Cool the motor controller of a quadcopter. It lies between two stacked circuit boards, with flight air from nose to tail. Datum: board centre, x across, y aft.
- Transistors in two rows at x = ±16.5, each 23 mm long, 1 mm high, 13 W in all. Silicone pads of 3 W/mK, 6 mm wide and 1 mm thick when squeezed, lie on them.
- M3 screws at (±15.25, ±15.25), with rubber grommets that stand 2 mm above the board. Spacers 6 mm across stand on the heat sink and hold the next board 6 mm above the face they stand on.
- Motor leads are soldered from x = ±21.4 outward.
- A socket and supply leads rise more than 2 mm beyond y = ±17, within 9 mm of the middle.
- It must not corrode in drizzle. 600 a year.

The grommets and the pads set the underside at 2 mm above the board, so a flat plate touches both rows at once. It is aluminium 6061, milled from one side and anodised black.

The plate is 39 x 38 x 1 mm, which leaves almost 2 mm to the motor leads. Notches 23 mm wide and 7.5 mm deep in front and behind clear the socket and the supply leads. What remains there are four ears with 3.1 mm holes, clamped between grommets and spacers by the screws already present.

Nine fins, 1 mm thick and 2 mm high at 4 mm pitch, run with the air. They end short of the spacers and leave 4 mm under the next board. Plate and fins together have about 33 cm2 of surface, 3 of them under the pads.

The pads cost 13 W x 0.001 m / (3 W/mK x 276 mm2) = 16 K. The rest depends on moving air, so full load on a bench is not allowed for.

The model, in build123d:

```python
"""Heat sink. Four ears lie on the speed controller's grommets; the fins run with the air, from nose to tail. z = 0 is the plate's underside, 2 mm above the board."""

from build123d import *

M3_FIT = 3.1
STACK = 30.5  # the 30.5 mm flight stack pattern, M3
SINK_W, SINK_L, SINK_WAIST, SINK_T = 39, 38, 23, 1
FINS, FIN_PITCH, FIN_T, FIN_H = 9, 4, 1, 2
UP = (Align.CENTER, Align.CENTER, Align.MIN)


def pairs(*points):
    return [(side * x, y) for x, y in points for side in (1, -1)]


def square(pitch, y=0):
    return pairs((pitch / 2, y - pitch / 2), (pitch / 2, y + pitch / 2))


with BuildPart() as sink:
    with BuildSketch():
        RectangleRounded(SINK_W, SINK_L, 3)
        with Locations((0, SINK_L / 2), (0, -SINK_L / 2)):
            RectangleRounded(SINK_WAIST, SINK_L - SINK_WAIST, 2, mode=Mode.SUBTRACT)  # clear of the socket and the supply leads
        with Locations(*square(STACK)):
            Circle(M3_FIT / 2, mode=Mode.SUBTRACT)
    extrude(amount=SINK_T)
    with Locations((0, 0, SINK_T)):
        with GridLocations(FIN_PITCH, 0, FINS, 1):
            Box(FIN_T, SINK_WAIST, FIN_H, align=UP)

result = sink.part
```
